A wheelchair's wooden footboard stands out from the chassis on two brackets. This is the right one. Sizes are in millimetres from the floor under the axle: x ahead, y to the right, z up.

- Chassis wall: face at x 184, with captive M6 threads at y 113, z 135, 155, 175 and 195. The board must be adjustable in height by one row.
- Footboard: 22 thick, underside at z 196, starting at x 245. Wood screws of 4 mm go in from below at x 300, 335 and 370, y 113.
- A moving support works in the middle; keep y below 45 free.
- Load: braced feet, 200 N on this bracket at x 400.
- Feet and hands touch it; road spray reaches it.
- 100 a year.

The load hangs 216 mm from the wall, so the bracket needs height rather than thickness. An upright web of 4 mm S355, 66 mm high at the wall, takes 43 N m at 43,200/(4 × 66²/6) = 15 MPa; the flange on the wall, pulled by its screws, is the weaker place. The web's lower edge rises forward, where the moment falls.

Two flanges are bent from the web, both outward, which leaves the middle free. One lies on the wall with three 6.6 mm holes at z 135, 155 and 175. The fourth row of threads stays spare, so the bracket can move up by 20 mm with all three screws in.

The other flange carries the board from x 245 to 420. Its screw holes are countersunk from below, so no heads stand out under the board.

The web lies at y 90 to 94, and the flanges reach y 124. The piece is small enough to tumble, which breaks every edge before powder coating.

CAD program (build123d, mm):

```python
"""Right foot bracket. x and z are the brief's, but y points left here, so the piece lies at y -90 to -124."""

import math
from build123d import *

TUB_X = 184
FOOT_Z = 196
FOOT_OUTLINE = [(245, 165, 20), (400, 165, 60), (488, 105, 60)]
CARRIER_Y, CARRIER_T, CARRIER_LIP, CARRIER_END, CARRIER_Z, CARRIER_ROWS, FOOT_SCREWS = 90, 4, 34, 420, 122, (135, 155, 175, 195), (300, 335, 370)
FOOT_SINK = 8.2
CUT = Mode.SUBTRACT
UP = (0, 0, 1)
DOWN = (0, 0, -1)
AHEAD = (1, 0, 0)


def polar(r, angle, about=(0, 0)):
    return (about[0] + r * math.cos(math.radians(angle)), about[1] + r * math.sin(math.radians(angle)))


def heading(a, b):
    return math.degrees(math.atan2(b[1] - a[1], b[0] - a[0]))


def outline(points, radius=0):
    """A face from corners (x, y) or (x, y, corner radius)."""
    turn = sum(a[0] * b[1] - a[1] * b[0] for a, b in zip(points, [*points[1:], points[0]]))
    with BuildSketch() as s:
        Polygon(*(p[:2] for p in (points if turn > 0 else points[::-1])), align=None)
        for p in points:
            if r := p[2] if len(p) > 2 else radius:
                fillet(s.vertices().sort_by_distance((*p[:2], 0))[0], r)
    return s.sketch


def turned(*profile):
    """A solid about z from corners (radius, z)."""
    with BuildPart() as p:
        with BuildSketch(Plane.XZ):
            add(outline(profile))
        revolve(axis=Axis.Z)
    return p.part


def at(point, way=UP):
    """A place whose z axis points along way."""
    return Plane(origin=point, z_dir=way).location


def bore(places, d, depth, point=False, lead=0):
    """Holes that go down the z axis of each place; point: ending in a drill's cone; lead: a chamfer at the mouth."""
    tool = turned((0, 0), *[(d / 2 + lead, 0)] * (lead > 0), (d / 2, -lead), (d / 2, -depth), (0, -depth - (0.3 * d if point else 0)))
    return [(p if isinstance(p, Location) else Location(p)) * tool for p in places]


def pierced(holes, depth=4, point=False):
    """Holes (mouth, way out of the face, diameter) of that depth."""
    return [tool for mouth, way, d in holes for tool in bore([at(mouth, way)], d, depth, point)]


def countersunk(holes, across, depth):
    return [tool for point, way, d in holes for tool in bore([at(point, way)], d, depth, lead=(across - d) / 2)]


def strip(path, t, r):
    """The section of a bent sheet along the corners of its middle line; r: the inner radius."""
    ways = [heading(a, b) for a, b in zip(path, path[1:])]
    left, right = [], []
    for p, before, after in zip(path, [ways[0], *ways], [*ways, ways[-1]]):
        turn = (after - before + 180) % 360 - 180
        reach, radii = t / 2 / math.cos(math.radians(turn / 2)), (0, 0) if not turn else (r, r + t) if turn > 0 else (r + t, r)
        left.append((*polar(reach, before + turn / 2 + 90, p), radii[0]))
        right.append((*polar(reach, before + turn / 2 - 90, p), radii[1]))
    return outline(right + left[::-1])


CARRIER_HOLE_Y = CARRIER_Y + CARRIER_LIP - 11


def foot_sinks(side):
    return [((x, side * CARRIER_HOLE_Y, FOOT_Z - CARRIER_T), DOWN, 4.5) for x in FOOT_SCREWS]


def make_left_foot_bracket():
    t, web, top = CARRIER_T, CARRIER_Y + CARRIER_T / 2, FOOT_Z - CARRIER_T / 2
    with BuildPart() as p:
        with BuildSketch(Plane.XZ.offset(-CARRIER_Y)):
            add(outline([(TUB_X + 2 * t, CARRIER_Z), (TUB_X + 30, CARRIER_Z, 20), (CARRIER_END, FOOT_Z - 26, 6), (CARRIER_END, FOOT_Z - 2 * t), (TUB_X + 2 * t, FOOT_Z - 2 * t)]))
        extrude(amount=-t)
        with BuildSketch(Plane.XY.offset(CARRIER_Z)):
            add(strip([(TUB_X + t / 2, CARRIER_Y + CARRIER_LIP), (TUB_X + t / 2, web), (TUB_X + 12, web)], t, t))
        extrude(amount=FOOT_Z - 2 * t - CARRIER_Z)
        with BuildSketch(Plane.YZ.offset(FOOT_OUTLINE[0][0])):
            add(strip([(web, FOOT_Z - 12), (web, top), (CARRIER_Y + CARRIER_LIP, top)], t, t))
        extrude(amount=CARRIER_END - FOOT_OUTLINE[0][0])
        add(pierced([((TUB_X + t, CARRIER_HOLE_Y, z), AHEAD, 6.6) for z in CARRIER_ROWS[:-1]]), mode=CUT)
        add(countersunk(foot_sinks(1), FOOT_SINK, t), mode=CUT)
    return p.part


part = make_left_foot_bracket()

with BuildPart() as p:
    add(part)
    mirror(about=Plane.XZ, mode=Mode.REPLACE)

result = p.part
```
